A fixed ladder hangs from a platform in front of a recessed steel wall. One stay ties it to the wall, about 1 m below the platform.

- Wall: flat, with two tapped M10 holes on one level, 150 mm to either side of the ladder's middle.
- Ladder: two upright bars of 60 × 10 mm, their middles 225 mm from the ladder's middle. Their rear edges stand 135 mm off the wall. The stay is welded to them.
- The stay lies between two rungs and must leave the space behind them open for toes.
- Load: 3 kN away from the wall, when somebody pulls at the ladder's free lower end.
- The ladder must come off with its platform.
- Salt air; hot-dipped with the ladder.
- 60 a year.

One U of flat steel does the job: its back bolts to the wall and its two arms reach the ladder's bars. It is laser-cut from 10 mm S235, 60 mm wide, and bent twice at 16 mm inside radius.

The arms stand in line with the bars, 450 mm apart between middles, and end at 135 mm, where they weld to the bars' rear edges. Only the 10 mm back and two bolt heads stand in the toe space.

The pull bends the back between bolt and arm. Half of 3 kN over 75 mm is 113 Nm at the bolt, where the 11 mm hole leaves 49 mm of the width. That is 817 mm³, so 138 MPa, about 60% of yield.

Two 11 mm holes take the M10 bolts. The open shape has no pockets, so zinc runs off it in the bath.

The part in CadQuery (millimetres):

```python
"""Ladder stay."""

import cadquery as cq

CLEAR = {6: 6.6, 8: 9, 10: 11, 12: 13.5, 16: 17.5, 20: 22, 24: 26}  # ISO 273 clearance holes
RUNG_L = 440
STILE = (60, 10)
STAY_DEEP = 135
STAY_BOLTS = [(-150, 0), (150, 0)]


def make_ladder_stay():
    """Stands the ladder off the back of its recess."""
    wide, t = STILE
    inner, outer = RUNG_L / 2, RUNG_L / 2 + t
    r = 16
    bend = r + t
    stay = (
        cq.Workplane("XY", origin=(0, 0, -wide / 2))
        .moveTo(-outer + bend, 0)
        .lineTo(outer - bend, 0)
        .tangentArcPoint((outer, bend), relative=False)
        .lineTo(outer, STAY_DEEP)
        .lineTo(inner, STAY_DEEP)
        .lineTo(inner, bend)
        .tangentArcPoint((inner - r, t), relative=False)
        .lineTo(-inner + r, t)
        .tangentArcPoint((-inner, bend), relative=False)
        .lineTo(-inner, STAY_DEEP)
        .lineTo(-outer, STAY_DEEP)
        .lineTo(-outer, bend)
        .tangentArcPoint((-outer + bend, 0), relative=False)
        .close()
        .extrude(wide)
    )
    holes = cq.Workplane("XZ").pushPoints(STAY_BOLTS).circle(CLEAR[10] / 2).extrude(-t)
    return stay.cut(holes)


result = make_ladder_stay()
```
